A drag chain lies in a trough of 2 mm steel sheet. The chain's fixed end bracket is screwed down through the trough's floor, and the sheet is too thin to hold a thread. Design the piece underneath that does.

The bracket's floor is 3 thick and has four holes for M4 screws, 36 apart along the chain and 52 across. Take the middle of that pattern, on the trough's underside, as datum. The screws are 10 long under the head and go in from above; once the trough is mounted nobody can hold a nut below. The chain jerks back and forth with up to 100 N along its length.

Two such chains to a machine make 600 a year.

With no hand below, the threads have to stay with the trough. One plate with all four of them is quicker to place than four weld nuts, and it spreads the chain's jerks over the thin floor.

I make it 4 mm S235, laser-cut and then tapped M4 in a jig. The screws pass 3 of bracket and 2 of trough, which leaves 5: they fill the 4 mm thread, nearly six turns, and stand 1 through. At 100 N each screw takes about 25 N, so the thread isn't the limit.

The plate is 56 x 72, which is 10 beyond the hole centres all round, with room at the edge for welds away from the threads. Its corners are rounded to 5. It is welded under the trough and powder-coated with it, with plugs in the four threads, as powder in them would jam the screws.

CAD program (CadQuery, mm):

```python
"""Chain pad.

x runs along the chain and z up. The brief's datum, the middle of the holes on the trough's underside, lies at (-66, 0, 4).
"""

import cadquery as cq


def both(half):
    return (-half, half)


def inset(span, by):
    return (span[0] + by, span[1] - by)


TAPPED = 4  # sheet that holds an M4 thread

# fixed: links in the fixed run
# bent: pins that share the half turn
CHAINS = {
    "Y": dict(wide=120, pitch=78, links=28, fixed=11, bent=8),
    "X": dict(wide=120, pitch=66, links=19, fixed=8, bent=6),
    "Z": dict(wide=74, pitch=70, links=13, fixed=1.5, bent=9),
}
LANES = (-39, -13, 13, 39)


def chain_holes(chain):
    return [(x, y) for x in (-48, -84) for y in both(min(chain["wide"] / 2 - 18, sum(LANES[2:]) / 2))]  # between the lanes


holes = chain_holes(CHAINS["Y"])
u, v = [inset((min(span), max(span)), -10) for span in zip(*holes)]

pad = (
    cq.Workplane("XY")
    .moveTo(sum(u) / 2, sum(v) / 2)
    .rect(u[1] - u[0], v[1] - v[0])
    .extrude(TAPPED)
    .edges("|Z")
    .fillet(5)
)
pad = pad.cut(cq.Workplane("XY").pushPoints(holes).circle(4 / 2).extrude(TAPPED))

result = pad
```
